One end of a small gimbal camera turns on a ball bearing, and the camera's cable has to leave through the middle of that bearing. This part carries the bearing. Datum: the inner face of the support cheek, with distances along the tilt axis; mm.
- The cheek is 1.1 thick there and has a reamed 4.0 hole.
- The bearing is 4 x 7 x 2 and lies from 0.3 to 2.3 inside the cheek. The motor at the other end locates the camera along the axis, so the bearing must be free to slide.
- The cable's plug is 2.8 across. A sleeve of 2.95 outside diameter follows it.
- Outside the cheek, stay within 0.7 of its outer face and 7 in diameter, as the cable bends away there.
- A hard knock brings at most 10 N across the axis.
- 50,000 a year.

Between a 4 mm bearing and a 2.8 mm plug there is room only for a thin tube. I bore it 3.0 mm and turn the outside to 3.98 mm, which leaves a wall of 0.49 mm and lets the bearing slide. Free-cutting brass C360 turns cleanly at that wall, in one chucking from bar.

The shank is 3.4 mm long: 1.1 through the cheek, 0.3 of gap and 2.0 under the bearing. A 0.2 mm chamfer on its end leads it in.

A collar 5.2 mm across and 0.6 mm thick stops against the cheek's outer face, so the depth is right without a jig while the adhesive sets.

The knock acts 1.3 mm from the cheek: 10 x 1.3 = 13 N·mm on a section modulus of 4.2 mm³, or 3 MPa. The bore sets the size, and strength doesn't.

CAD program (CadQuery, mm):

```python
"""Tilt pivot. Hollow stub for the 4 x 7 x 2 bearing; the camera loom runs through its liner.
z = 0 is the shank's free end and z runs outward along the tilt axis; the cheek's inner face, the brief's datum, is at z = 2.3."""

import cadquery as cq

LEAD_BORE = 3
TILT_BEARING_D = (4, 7)  # MR74
PIVOT_D, PIVOT_LENGTH = TILT_BEARING_D[0] - 0.02, 3.4  # bonded in the cheek; the bearing floats on it, as the tilt motor locates the camera
PIVOT = [(LEAD_BORE / 2, 0), (PIVOT_D / 2 - 0.2, 0), (PIVOT_D / 2, 0.2), (PIVOT_D / 2, PIVOT_LENGTH), (2.6, PIVOT_LENGTH), (2.6, PIVOT_LENGTH + 0.6), (LEAD_BORE / 2, PIVOT_LENGTH + 0.6)]

result = cq.Workplane("XZ").polyline(PIVOT).close().revolve(360, (0, 0, 0), (0, 1, 0))
```
